At the rear of a finned motor, a guard must keep 12 mm fingers off the fan, let its air in from behind and lead that air forward onto the fins, in dusty places that are hosed down. Positions are from the motor's flange face: the finned frame, 138 mm across, ends at 146 mm, the end shield offers four M4 threads in bosses of 69.5 mm radius at 151 mm, at 83, 173, 263 and 353 degrees, and bolts beside them have washers that reach radius 69 mm and heads that end at 158.5 mm. The fan has a 112 mm disc at 181 mm, and its blades reach 204 mm at radii up to 46 mm; the guard has to stay within 85 mm of the axis and 266 mm of the flange face, and 4,000 a year are wanted.

This is a round, closed-ended cup, so it is deep-drawn from 1 mm DC01, a soft steel made for drawing, and 4,000 a year pay for the tools. Its bends have inside radii of 4 to 10 mm, so that the sheet flows without tearing. The holes are pierced after drawing, which would stretch them. Paint protects the steel from the hosing.

The mouth, 139 mm inside, sits directly on the four bosses and clears the bolts' washers by 0.5 mm. Toward the fan the cup narrows to 132.4 mm, which leaves the air a 10 mm ring round the fan's disc. The rim reaches forward to 137 mm, 9 mm over the frame, so the air is led onto the fins.

The end wall's inner face is at 212 mm, 8 mm behind the blades. Its 52 square holes of 7 mm stop a 12 mm finger and give 25 cm² of intake, with 2.5 mm of steel between them.

CAD program (build123d, mm):

```python
"""Cowl."""

from collections import namedtuple
from math import cos, radians, sin
from build123d import *

Holes = namedtuple("Holes", "places way d depth thread", defaults=[0])  # thread: the tapped length


def polar(radius, angle):
    return radius * cos(radians(angle)), radius * sin(radians(angle))


COWL_R, COWL_T, COWL_RIM, COWL_END, COWL_SCREW_Z, COWL_SCREW_AT = 69.5, 1, 137, 213, 151, -7


def outline(points):
    """A face through the points; a third number rounds that corner."""
    with BuildSketch() as flat:
        with BuildLine():
            Polyline([p[:2] for p in points], close=True)
        make_face()
        for x, y, radius in (p for p in points if len(p) == 3):
            fillet(flat.vertices().sort_by_distance((x, y, 0))[0], radius)
    return flat.sketch


COWL_INSIDE = [(COWL_R, COWL_RIM), (COWL_R, 157, 5), (66.2, 163, 5), (66.2, 197, 7), (50, COWL_END - COWL_T, 10)]
COWL_TAPS = [Holes([(*polar(COWL_R, a), COWL_SCREW_Z)], (*polar(-1, a), 0), 4, 11, 9.5) for a in range(COWL_SCREW_AT, 353, 90)]
GRILLE_HOLE, GRILLE = 7, [(9.5 * i, 9.5 * j) for i in range(-4, 5) for j in range(-4, 5) if 2 < i * i + j * j < 19]


def cowl_form(grow=0):
    """The room inside the cowl, run on past its rim; grown by the sheet's thickness, its outside."""
    with BuildPart() as form:
        with BuildSketch(Plane.XZ):
            side = [(COWL_R, COWL_RIM - 10), *COWL_INSIDE[1:]]
            add(outline(side + [(-p[0], *p[1:]) for p in side[::-1]]))
            if grow:
                offset(amount=grow)
            split(bisect_by=Plane.YZ)
        revolve(axis=Axis.Z)
    return form.part


with BuildPart() as cowl:
    add(cowl_form(COWL_T))
    add(cowl_form(), mode=Mode.SUBTRACT)
    split(bisect_by=Plane.XY.offset(COWL_RIM))
    with BuildSketch(Plane.XY.offset(COWL_END)):
        with Locations(GRILLE):
            RectangleRounded(GRILLE_HOLE, GRILLE_HOLE, 1)
    extrude(amount=-2, mode=Mode.SUBTRACT)
    add([Solid.make_cylinder(2.25, 4, Plane(h.places[0], z_dir=h.way).offset(-2)) for h in COWL_TAPS], mode=Mode.SUBTRACT)

result = cowl.part
```
